Please design the door that closes the battery bay under a robot vacuum and carries the battery. Coordinates: x right, y forward, z up, from the floor under the robot's centre.

The chassis underside is at z 5. Its recess for the door spans x ±37.5, y 55 to 95.2, up to z 7, with two round lobes of 5.7 mm radius at (±21, 101). Above each lobe's centre is a 7.8 mm well up to z 8.4, then a 1.8 mm pilot hole to z 14.6. The bay opening is x ±35.6, y 55.5 to 94.3. Behind the recess, at x ±29, the chassis floor has free space on top of it (z 7), 8.6 mm wide and back to y 52.2.

The pack weighs 200 g, measures 69 x 37 x 37 mm with 9 mm edge radii, and rests on the door at y 75. A dropped carton gives it 60 g. Nothing may hang below z 5. Owners change the battery with a small cross-head screwdriver. 50,000 a year.

The drop sets the load: 0.2 × 60 × 9.81 = 118 N, pushing the door out.

Two tongues hook over the chassis floor at the rear and two 2.2 mm screws hold the front, so the owner undoes only two screws. The tongues take about 55%, or 33 N each. Each is 8 mm wide, 1.8 thick and reaches 2.7 mm. Even loaded at the tip it sees 33 × 2.7 / 4.3 = 21 MPa, against about 40 for ABS. Their tips are bevelled, so the door can be tilted in.

The plate is 2 mm thick and fills the recess with 0.2 mm of play all round, flush with the belly. The screw heads sink 2 mm into cups that rise into the chassis wells, so nothing drags on the floor. Two ribs, 2 mm high, enter the bay 0.4 mm inside its edges, in the space under the pack's rounded edges.

It is injection moulded in ABS. The mould parts at the flat inner face and nothing is undercut, so it needs no slides.

The part in CadQuery (millimetres):

```python
"""Battery door."""

import cadquery as cq

WALL = 2
RIB = 1.2
DRAFT = 1  # degrees
SIDES = (1, -1)  # right, left
BELLY_Z = 5
FLOOR_Z = BELLY_Z + WALL
BAY = (35.6, 55.5, 94.3)
DOOR, DOOR_SCREW, DOOR_EAR = (37.3, 55.2, 95), (21, 101), 5.5
TONGUE_X, TONGUE = 29, (8, 2.7, 1.8)  # the door's rear edge hooks over the chassis: width, reach, thickness
CUP_D, CUP_H = 7.4, 3.4  # sunk seats for the screw heads underneath


def pair(x, y):
    """A place, on the right and on the left."""
    return [(s * x, y) for s in SIDES]


belly = cq.Workplane("XY", origin=(0, 0, BELLY_Z))
floor = cq.Workplane("XY", origin=(0, 0, FLOOR_Z))

half, rear, front = DOOR
screw_x, screw_y = DOOR_SCREW
ear_rear = front - 8
ears = (
    belly.pushPoints(pair(screw_x, (ear_rear + screw_y) / 2))
    .slot2D(screw_y - ear_rear + 2 * DOOR_EAR, 2 * DOOR_EAR, 90)
    .extrude(WALL)
)
door = (
    belly.center(0, (rear + front) / 2)
    .rect(2 * half, front - rear)
    .extrude(WALL)
    .edges("|Z")
    .fillet(1)
    .union(ears)
)

# Sunk seats for pan heads
screws = belly.pushPoints(pair(*DOOR_SCREW))
door = (
    door.union(screws.circle(CUP_D / 2).extrude(CUP_H))
    .cut(screws.circle(4.8 / 2).extrude(WALL))
    .cut(screws.circle(2.4 / 2).extrude(CUP_H))
)

# ribs that enter the bay
ribs = (
    floor.pushPoints([(0, BAY[1] + 0.4 + RIB / 2), (0, BAY[2] - 0.4 - RIB / 2)])
    .rect(2 * (BAY[0] - 4), RIB)
    .extrude(2, taper=DRAFT)
)
door = door.union(ribs)

wide, reach, t = TONGUE
tip, top = rear - reach, FLOOR_Z + t
tongue = [(tip, FLOOR_Z), (rear + 3, FLOOR_Z), (rear + 2.4, top), (tip + 0.8, top), (tip, top - 0.8)]
for x in (TONGUE_X, -TONGUE_X):
    door = door.union(cq.Workplane("YZ", origin=(x - wide / 2, 0, 0)).polyline(tongue).close().extrude(wide))

result = door
```
